Two supports carry a sealed aluminium electronics tube, its axis level and 94 mm above a plastic deck. The tube has a waist 162 mm in diameter and 201 mm long; the supports stand at 185 mm centres inside it and must also stop the tube sliding endways. M6 x 40 countersunk screws come up through the 15 mm deck at 140 mm spacing. A cap closes over the tube from above with two M6 screws, 200 mm apart, which reach 22 mm into the support; its underside lies 1 mm above the axis. Stacks of ballast leave 250 mm of width. When the vehicle is snatched out of the sea, one support sees about 140 N. Design the lower support, of which 120 are made a year.

The load is small; the fit on the tube matters more. I rout the cradle from 15 mm acetal, which does not scratch the anodised tube and takes threads directly. Two plates of that thickness at 185 mm centres span 200 mm, so the tube's shoulders have 1 mm of play in all.

The seat is a half circle of 162 mm, the waist's own diameter. The top ends 1 mm below the axis. With the cap's 1 mm above it, that leaves a 2 mm gap, so the screws close on the tube and not on each other.

The block is 232 mm wide, which leaves 16 mm beyond the upper screws, and 13 mm of plastic remains under the tube. All four threads are M6, 27 mm deep and in the middle of the plate's edge. The deck screws use 25 mm of that.

CAD program (CadQuery, mm):

```python
"""Cradle. The origin lies on the tube's axis, in one face of the plate; y points up and z along the tube.
POD_Z (the tube's axis) and LOWER_Z (the deck's underside) are heights over the ground on which the vehicle stands."""

import cadquery as cq

PORT = 11.11  # 7/16-20 UNF, the port of wet-mate bulkhead connectors
PITCH = {2: 0.4, 2.5: 0.45, 3: 0.5, 4: 0.7, 5: 0.8, 6: 1, 8: 1.25, 10: 1.5, 12: 1.75, PORT: 1.27}
TAP_DRILL = {2: 1.6, 2.5: 2.05, 3: 2.5, 4: 3.3, 5: 4.2, 6: 5, PORT: 9.9}
PLATE = 15
LOWER_Z = 13
LOWER_TOP = LOWER_Z + PLATE
POD_Z = 122
CRADLE_X = 116
CRADLE_FEET = 140
CRADLE_BOLTS = 200
CRADLE_TAP = 27
SPLIT = 1
POD_WAIST = 162  # the tube's waist, whose shoulders hold it between the cradles; it collapses at 140 bar


def pair(distance):
    return [(-distance / 2, 0), (distance / 2, 0)]


def drill_depth(size, depth):
    return depth + 2 * PITCH[size]


def tapped(body, plane, points, size, depth):
    """A blind thread, and its tap drill's hole."""
    return (
        body.copyWorkplane(cq.Workplane(plane))
        .pushPoints(points)
        .hole(size, depth)
        .pushPoints(points)
        .hole(TAP_DRILL[size], drill_depth(size, depth))
    )


CRADLE_H = POD_Z - LOWER_TOP
CRADLE_FOOT = cq.Plane(origin=(0, -CRADLE_H, PLATE / 2), xDir=(1, 0, 0), normal=(0, -1, 0))
CRADLE_TOP = cq.Plane(origin=(0, -SPLIT, PLATE / 2), xDir=(1, 0, 0), normal=(0, 1, 0))

cradle = (
    cq.Workplane("XY")
    .center(0, -(CRADLE_H + SPLIT) / 2)
    .rect(2 * CRADLE_X, CRADLE_H - SPLIT)
    .extrude(PLATE)
    .edges("|Z")
    .fillet(4)
    .cut(cq.Workplane("XY").circle(POD_WAIST / 2).extrude(PLATE))
)
cradle = tapped(cradle, CRADLE_FOOT, pair(CRADLE_FEET), 6, CRADLE_TAP)
cradle = tapped(cradle, CRADLE_TOP, pair(CRADLE_BOLTS), 6, CRADLE_TAP)

result = cradle
```
